Split stator discs in a turbomolecular pump are stacked with rings between them, and the rings set the blade gaps of about 1 mm. This one separates the two uppermost discs. Heights are from the top of the lower disc's rim.
- Lower disc: rim Ø182 to Ø186.2, 6 mm thick, in two halves that must be held together. The upper disc's rim has the same diameters and lies at +8 mm.
- Ring below: it ends in a Ø186.54 nose, 2 mm high, right under the lower rim, with a shoulder outside it.
- Ring above: its Ø186.6 skirt reaches 1.5 mm below the upper rim's underside.
- Rotor blade tips inside: Ø180.6. Casing bore outside: Ø190.
- The stack is pressed together lightly from above and must stay concentric in high vacuum.

Height is the size that counts, so the two gripping faces are turned flat and parallel, 8 mm apart, in 6061 aluminium, which gives off little gas in vacuum.

The disc halves can't centre anything, so the rings must centre each other. I hang a skirt 7.5 mm down, past the 6 mm rim and 1.5 mm over the nose below. Its Ø186.6 bore has 0.03 mm of play a side on that nose, and it also keeps the two halves from spreading.

The top repeats the nose, Ø186.54 and 2 mm high. The next skirt covers only 1.5 mm of it, so 0.5 mm stays open at the shoulder. The clamping force then runs through the rims and never through the skirts.

The inside is Ø182, 0.7 mm from the blade tips. The outside is Ø189.6, which slips into the casing with 0.2 mm a side and leaves the skirt a wall of 1.5 mm.

CAD program (OpenSCAD, mm):

```openscad
// Upper spacer. Stands on a stator's rim; its skirt passes that rim and centres on the ring below.

$fn = 360;

FIT = 0.03;
EDGE = 0.5;
ROW_H = 6;    // blade row beside the spacer
ROW_GAP = 8;  // to the next row
STATOR_H = 6;
SPACER_IN = 91;
SPACER_STEP = 93.3;
SPACER_R = 94.8;
NEST = 1.5;
UPPER_SPACER_H = ROW_H + ROW_GAP - STATOR_H;

height = UPPER_SPACER_H;
rim = STATOR_H;

module spacer() {
    rotate_extrude()
        polygon([
            [SPACER_IN, 0],
            [SPACER_STEP, 0],
            [SPACER_STEP, -rim - NEST],
            [SPACER_R, -rim - NEST],
            [SPACER_R, height - NEST - EDGE],
            [SPACER_STEP - FIT, height - NEST - EDGE],
            [SPACER_STEP - FIT, height],
            [SPACER_IN, height]
        ]);
}

spacer();
```
